Six screw heads sit in a round opening on the underside of a robot arm's elbow, above the work. Close it so that dust stays out and nothing can fall on the work, yet a fitter can still get in.

- Opening: 50 mm across, with a recess at its mouth 70 mm across and 3 mm deep, chamfered 0.5 mm at its edge.
- The recess floor has four M3 threads, 7 mm deep, on a 60 mm circle, at 45° to the arm's centre line.
- The screw heads inside end 8 mm above the recess floor.
- This is the lowest face of the elbow, so nothing may stand below it.
- No load but its own weight and the arm's accelerations.
- The arm around it is black anodised aluminium.
- 150 a year.

A flat disc is enough, since the screw heads inside are well clear of it. It is 3 mm thick, the depth of the recess, and so ends flush with the arm. The diameter is 69.8 mm, which leaves 0.1 mm all round: it drops in by hand. At the face the chamfers of cap and recess widen this gap to a shallow groove of 0.9 mm.

Four countersunk M3 screws hold it, because any raised head would stand below the arm. The countersinks are 6.7 mm across and 1.7 mm deep, which leaves 1.3 mm of straight hole under each head. A press fit would need no screws, but it would have to be prised out of a flush recess and could work loose above the parts being handled. Threadlocker keeps the four screws from doing the same, and a hex key still undoes them.

I turn it from 6061 bar, drill it and anodise it black to match the arm. Both rims have a 0.3 mm chamfer: the inner one enters the recess without catching, and the outer one is not sharp to the hand.

The model, in CadQuery:

```python
"""Elbow cap, drawn with its outer face up: z = 0 lies on the recess floor, and +z points down on the robot."""

import cadquery as cq

CLEAR = {3: 3.4, 4: 4.5, 5: 5.5, 6: 6.6, 8: 9}  # clearance holes, ISO 273
COUNTERSINK = 2.24  # heads of ISO 10642, in diameters
EDGE = 0.3
ELBOW_CAP_D, ELBOW_CAP_T, ELBOW_CAP_PCD = 70, 3, 60

cap = (
    cq.Workplane("XY")
    .circle((ELBOW_CAP_D - 0.2) / 2)
    .extrude(ELBOW_CAP_T)
    .faces("|Z")
    .edges()
    .chamfer(EDGE)
    .faces(">Z")
    .workplane(origin=(0, 0, ELBOW_CAP_T))
    .polarArray(ELBOW_CAP_PCD / 2, 45, 360, 4)
    .cskHole(CLEAR[3], COUNTERSINK * 3, 90)
)

result = cap
```
